- Closes the top and both ends of a floor-mounted channel that houses a 500 W heating element.
- Datum: mounting surface z = 0, centreline x = 0, outer face of the vent-end wall y = 0.
- The channel is 101.6 wide with its top at z 125.8. From y 0 to 298 its top flanges reach in to x ±35.8. Its end walls are 50.8 high at y 0 and 46 high at y 352.2.
- M5 threads: x ±43 at y 61.3 and 289.9 in the top; x 0, z 16 in the wall at y 352.2. The channel's bends scatter these positions.
- The element lies under y 53 to 274. Hot air must leave above it, and no opening may admit a 12 mm finger.
- A rating plate is riveted on top with two 3.2 mm rivets at x ±34, y 322.
- An installer may refit the cover the wrong way round; both ends must still be closed.
- The cover is earthed through its screws.
- Indoor use, hot surface. Quantity: 2,000 a year.

One strip of 1.2 mm DC01 with two folds closes the top and, with the channel's walls, both ends. It is turret-punched, folded on a brake and powder coated. A 10 mm land under each of the five screw heads is masked from the powder, so that the screws earth the cover.

The long flap drops 123.8 mm, so its foot reaches the screw at z 16. The short flap drops 82.6 mm to z 44.5. That overlaps the 50.8 mm wall, and also the 46 mm wall if the cover is reversed.

Sixteen slots of 44.5 × 6.35 mm in the top give 45 cm² of outlet, between y 42 and 258. Four upright slots in the short flap add 11 cm². They start at z 66.7, above either wall. Their 6.35 mm width stops a finger.

The five screw holes are 6.6 mm for M5, which leaves 0.8 mm all round for the scatter of the channel's bends. Two 3.5 mm holes take the plate's rivets after coating. They are at x ±32, not at the brief's ±34. There the rivets' 4.5 mm bulbs would overlap the channel's top flanges by 0.4 mm a side when the cover is reversed, and keep it from lying flat. At ±32 they clear the flanges by 1.6 mm, which is more than the screws' 0.8 mm of play. The rating plate's designer is asked to move each of its two holes in by 2 mm to match.

The part in CadQuery (millimetres):

```python
"""Cover."""

import cadquery as cq

INCH = 25.4
LENGTH, WIDTH, HEIGHT = 14 * INCH, 4 * INCH, 5 * INCH
SHEET, BEND_R = 1.2, 1
OUTER_R = BEND_R + SHEET
BASE_L = LENGTH - 2 * OUTER_R
SHORT_FLAP, LONG_FLAP = 3.25 * INCH, 4.875 * INCH  # both folded square
SLOT_L, SLOT_W, SLOT_PITCH, SLOTS = 1.75 * INCH, INCH / 4, INCH / 2, 4
GROUP_PITCH, GROUPS = 2.25 * INCH, 4
VENT_Y = 150
FLAP_VENT_Z = 3.5 * INCH
COVER_HOLE = 6.6  # oversize, for the scatter of the base's bends
COVER_SCREWS = [(sx * 43, BASE_L / 2 + sy * 4.5 * INCH) for sy in (-1, 1) for sx in (-1, 1)]
FLAP_SCREW_Z = 16  # a fifth screw holds the long flap's foot to the end wall
PLATE_RIVET_D = 3.2
COATED_PLAY = 0.3
PLATE_Y = 322
PLATE_RIVET_X = (-32, 32)  # the bulbs clear the base's top flanges when the cover is reversed

near, far = -OUTER_R, BASE_L + OUTER_R
cover = (
    cq.Workplane("YZ")
    .moveTo(far, HEIGHT - LONG_FLAP)
    .lineTo(far, HEIGHT - OUTER_R)
    .tangentArcPoint((-OUTER_R, OUTER_R))
    .lineTo(0, HEIGHT)
    .tangentArcPoint((-OUTER_R, -OUTER_R))
    .lineTo(near, HEIGHT - SHORT_FLAP)
    .lineTo(near + SHEET, HEIGHT - SHORT_FLAP)
    .lineTo(near + SHEET, HEIGHT - OUTER_R)
    .tangentArcPoint((BEND_R, BEND_R))
    .lineTo(BASE_L, HEIGHT - SHEET)
    .tangentArcPoint((BEND_R, -BEND_R))
    .lineTo(far - SHEET, HEIGHT - LONG_FLAP)
    .close()
    .extrude(WIDTH / 2, both=True)
)

top_vents = (
    cq.Workplane("XY", origin=(0, VENT_Y, HEIGHT))
    .rarray(SLOT_PITCH, GROUP_PITCH, SLOTS, GROUPS)
    .rect(SLOT_W, SLOT_L)
    .extrude(-SHEET)
)
screw_holes = (
    cq.Workplane("XY", origin=(0, 0, HEIGHT))
    .pushPoints(COVER_SCREWS)
    .circle(COVER_HOLE / 2)
    .extrude(-SHEET)
)
rivet_holes = (
    cq.Workplane("XY", origin=(0, 0, HEIGHT))
    .pushPoints([(x, PLATE_Y) for x in PLATE_RIVET_X])
    .circle((PLATE_RIVET_D + COATED_PLAY) / 2)
    .extrude(-SHEET)
)
flap_vents = (
    cq.Workplane("XZ", origin=(0, near, FLAP_VENT_Z))
    .rarray(SLOT_PITCH, SLOT_PITCH, SLOTS, 1)
    .rect(SLOT_W, SLOT_L)
    .extrude(-SHEET)
)
flap_hole = (
    cq.Workplane("XZ", origin=(0, far, FLAP_SCREW_Z))
    .circle(COVER_HOLE / 2)
    .extrude(SHEET)
)

result = (
    cover.cut(top_vents)
    .cut(screw_holes)
    .cut(rivet_holes)
    .cut(flap_vents)
    .cut(flap_hole)
)
```
